- Body of a toy quadcopter's swappable battery, about 9 g in all; 200,000 a year.
- Datum: aircraft centre, z from the ground, front toward −y.
- Bay in the belly (z 10): 22.1 wide, roof z 11.6, front wall y −14.2, open at the rear. The pack is lifted in, then pushed 3.7 forward.
- Ledges: x ±10.4 to ±11.05, y ±6.5, 3.4 long, top z 10.7.
- Catch: springy tongue under the roof with an eye at x −4.8, 2.7 wide, y 12.0–13.7.
- Socket: 5 wide, 3.85 deep, 3 high, with 6 mm wide ears along the rear 1.15. Its face is at y 10.25, x 3.6, top z 14.2, through a gap in the roof (free from x −1.45 to 7.65, from the aircraft's plug at y 10.15 back, and up to z 15.7). It takes plugging both ways.
- Cell: 18 × 25 × 7.5 mm, swelling up to 0.6; a 1.8 mm board at its rear end.
- A flat lid closes it at z 2.3, for good. Its weld ridge, 0.35 wide and 0.3 high, meets the middle of the case's rim.

The cell sets the size. The room is 18.4 × 28.2 mm and 8.2 mm high, so the cell can swell by 0.7 mm inside walls of about 1 mm.

Four lugs, 0.7 mm thick, overlap the ledges by 0.55 mm. A chamfer under each front end lets them ride up as the pack slides. A tooth 0.7 mm high has a 35° ramp in front to lift the tongue, and a square back to hold.

The socket sits in a tower. It enters a T-shaped slot from inside the empty case. The slot's shoulders take the pull of unplugging, its back takes the push, and crush ribs keep it up. The tower's front leans by 3°, so the two mould halves can close on each other there. That makes the opening without a slide. The slot's back at y 14.16 lies up to 0.15 mm behind the case's end wall, which stands at y 14.01 under the roof. A plain end wall would lock the core in, and stand 0.09 mm in the socket's way. So the end wall has a recess below the slot, 7 mm wide about x 3.6, from y 14.16 at the roof to 14.2 at the rim; that leaves 0.9 mm of wall, and stops 0.1 mm short of the weld's trough. The recess has only 0.3° of draft, so the core is polished there.

ABS is tough, moulds easily and welds well by ultrasound. The rim has a shallow trough, 0.12 mm deep, for the melted plastic.

CAD program (CadQuery, mm):

```python
"""Battery case."""

import math
import cadquery as cq

WALL = 1
PLAY = 0.1  # a side, between mouldings that move
DRAFT = 1
FINE_DRAFT = 0.6
SHUT_OFF = 3  # draft where the mould's halves pass each other
LEAD_IN_DEEP = 0.3
BURY = 0.3  # how far a rib or a notch runs on into its wall
CRUSH = 0.09  # on the socket's width: it bears on ribs that yield, so the tower round it is hardly strained
HALF = 15.2  # half the width of the aircraft's body
BELLY = 10
INSIDE = HALF - WALL
PACK_HALF, PACK_END, PACK_FOOT, PACK_TOP = 10.3, 15.2, 1.3, 11.5
PACK_ROUND = 0.5
PACK_SEAM, PACK_ROOF = PACK_FOOT + WALL, PACK_TOP - WALL
PACK_ROOM = (9.2, 14.1)  # half sizes at the open side
NOSE_RAMP = 8.2  # where the room starts to lean in under the nose
LUG_OUT, LUG_T, LUG_Y, LUG_L = 10.95, 0.7, 6.5, 3.4  # four lugs that lie on ledges of the bay before the pins meet
BAY_LEAD = 0.35  # chamfers on the bay's mouth, the ledges and the lugs
BAY_HALF = LUG_OUT + PLAY
BAY_FRONT = -INSIDE
TONGUE_X = -4.8
TOOTH_W, TOOTH_H, TOOTH_BACK, TOOTH_FLAT, TOOTH_RAMP = 2.4, 0.7, 13.6, 0.4, 35
TOWER_X, TOWER_W, TOWER_FRONT, TOWER_TOP = 3.6, 7.9, 10.2, 15.2
MELT_W, MELT_H = 0.55, 0.12  # the trough in the case's rim that the melted ridge fills
POWER_SOCKET = (5, 3.85, 3)
SOCKET_EARS = (6, 1.15)
POWER_FACE, POWER_TOP = TOWER_FRONT + PLAY / 2, TOWER_TOP - WALL  # the socket's face and top


def lean(height, angle=DRAFT):
    """How far a drafted wall moves over a height."""
    return height * math.tan(math.radians(angle))


def mirrored(half):
    """An outline that is symmetric about x, from its upper half."""
    return [(x, -y) for x, y in half] + half[::-1]


def stacked(layers):
    """A loft through outlines (height, corners) whose facets are true planes."""
    rings = [[(x, y, z) for x, y in corners] for z, corners in layers]
    facets = [rings[0], rings[-1]]
    for low, high in zip(rings, rings[1:]):
        facets += [(low[k - 1], low[k], high[k], high[k - 1]) for k in range(len(low))]
    faces = [cq.Face.makeFromWires(cq.Wire.makePolygon(corners, close=True)) for corners in facets]
    return cq.Workplane(obj=cq.Solid.makeSolid(cq.Shell.makeShell(faces)))


def block(xs, ys, zs, angle, corner=0):
    """A block between limits, drafted so that it narrows from the first height to the second."""
    base = cq.Plane(origin=(sum(xs) / 2, sum(ys) / 2, zs[0]), xDir=(1, 0, 0), normal=(0, 0, zs[1] - zs[0]))
    solid = cq.Workplane(base).rect(xs[1] - xs[0], ys[1] - ys[0]).extrude(abs(zs[1] - zs[0]), taper=angle)
    if corner:
        solid = solid.edges("not #Z").fillet(corner)
    return solid


def about(middle, width):
    return middle - width / 2, middle + width / 2


def prism(x, corners, width):
    """An outline in y and z drawn out evenly to both sides of its plane at x."""
    return cq.Workplane("YZ", origin=(x, 0, 0)).polyline(corners).close().extrude(width / 2, both=True)


def ledges():
    """Limits in x and y of the four ledges under the battery's lugs."""
    return [((sx * (PACK_HALF + PLAY), sx * BAY_HALF), about(sy * LUG_Y, LUG_L)) for sx in (-1, 1) for sy in (-1, 1)]


def tower_face(z):
    """The tower's front leans back, so that the mould's halves can shut on each other there."""
    return TOWER_FRONT + lean(z - PACK_TOP, SHUT_OFF)


def tower():
    rows = []
    for z in (PACK_TOP, TOWER_TOP):
        half, front, rear = TOWER_W / 2 - lean(z - PACK_TOP), tower_face(z), PACK_END - 0.02 - lean(z - PACK_TOP, FINE_DRAFT)
        side = [(half - BAY_LEAD, front), (half, front + BAY_LEAD), (half, rear)]
        rows.append((z, [(TOWER_X + x, y) for x, y in side + [(-x, y) for x, y in side[::-1]]]))
    return stacked(rows)


def socket_pocket():
    """A T-slot that the socket enters from inside the case: its shoulders take the pull of unplugging, its back the push."""
    (width, depth, _), (ears_w, ears_l) = POWER_SOCKET, SOCKET_EARS
    rear, rows = POWER_FACE + depth, []
    for z, room in ((PACK_ROOF, PLAY + BAY_LEAD), (PACK_ROOF + BAY_LEAD, PLAY), (POWER_TOP, PLAY / 2)):
        side = [(width / 2 + room, tower_face(z)), (width / 2 + room, rear - ears_l - room), (ears_w / 2 + room, rear - ears_l - room),
                (ears_w / 2 + room, rear + min(room, PLAY) - 0.04)]
        rows.append((z, [(TOWER_X + x, y) for x, y in side + [(-x, y) for x, y in side[::-1]]]))
    return stacked(rows)


def socket_way():
    """A recess in the end wall below the T-slot, by which the core draws straight out and the socket goes in."""
    back, angle = POWER_FACE + POWER_SOCKET[1] + PLAY - 0.04, FINE_DRAFT / 2  # flush with the slot's back; more draft would near the weld's trough
    grow = lean(PACK_ROOF - PACK_SEAM, angle)
    return block(about(TOWER_X, SOCKET_EARS[0] + 1 + 2 * grow), (PACK_ROOM[1] - BURY, back + grow), (PACK_SEAM, PACK_ROOF), angle)


def socket_ribs():
    """Crush ribs that hold the socket up against the tower's roof."""
    width, depth, height = POWER_SOCKET
    crest, root, y = (width - CRUSH) / 2, width / 2 + BURY, POWER_FACE + depth / 3
    rows = ((PACK_ROOF + BAY_LEAD, root - PLAY), (POWER_TOP - height + LEAD_IN_DEEP, crest), (POWER_TOP, crest))
    return [stacked([(z, [(TOWER_X + side * u, y + v) for u, v in mirrored([(x, PLAY), (root, PLAY + root - x)])]) for z, x in rows]) for side in (-1, 1)]


def cell_room():
    side, end = PACK_ROOM
    nose = BAY_FRONT + PLAY + WALL
    ramp = [(-end, NOSE_RAMP), (nose - 0.02, NOSE_RAMP + end + nose), (nose, PACK_ROOF), (-end, PACK_ROOF)]
    room = block(about(0, 2 * side), about(0, 2 * end), (PACK_SEAM, PACK_ROOF), FINE_DRAFT, LEAD_IN_DEEP)
    return room.cut(prism(0, ramp, 2 * PACK_HALF))


def make_battery_case():
    shoulder, nose = BELLY - PLAY, BAY_FRONT + PLAY
    crest, ramp = TOOTH_BACK - TOOTH_FLAT, TOOTH_H / math.tan(math.radians(TOOTH_RAMP))
    tooth = [(crest - ramp, PACK_TOP), (TOOTH_BACK, PACK_TOP), (TOOTH_BACK, PACK_TOP + TOOTH_H), (crest, PACK_TOP + TOOTH_H)]
    case = block(about(0, 2 * PACK_HALF), about(0, 2 * PACK_END), (shoulder, PACK_SEAM), FINE_DRAFT, PACK_ROUND)
    case = case.union(block(about(0, 2 * PACK_HALF), (nose, PACK_END), (shoulder, PACK_TOP), FINE_DRAFT))
    # Lugs, tooth for the catch, tower that holds the socket
    for xs, ys in ledges():
        case = case.union(lug(xs, ys))
    case = case.union(prism(TONGUE_X, tooth, TOOTH_W)).union(tower())
    case = (
        case.cut(cell_room())
        .cut(socket_way())
        .cut(weld_ridge(MELT_W, MELT_W - PLAY, MELT_H))
        .cut(socket_pocket())
    )
    for rib in socket_ribs():
        case = case.union(rib)
    return case


def lug(xs, ys):
    """It rides up onto its ledge by the chamfer under its front end."""
    (x0, _), (y0, y1), foot = xs, ys, PACK_TOP - LUG_T
    root, tip = math.copysign(PACK_HALF - BURY, x0), math.copysign(LUG_OUT, x0)
    return prism((root + tip) / 2, [(y0 + BAY_LEAD, foot), (y1, foot), (y1, PACK_TOP), (y0, PACK_TOP), (y0, foot + BAY_LEAD)], abs(tip - root))


def weld_ridge(root, tip, height):
    """The shape that is cut from the middle of the case's rim, as a trough for the lid's melted weld ridge."""
    x, y = (half + WALL / 2 for half in PACK_ROOM)
    rows = ((PACK_SEAM, root / 2), (PACK_SEAM + height, tip / 2))
    outer, inner = [
        stacked([(z, mirrored([(-x - way * d, y + way * d), (x + way * d, y + way * d)])) for z, d in rows])
        for way in (1, -1)
    ]
    return outer.cut(inner)


result = make_battery_case()
```
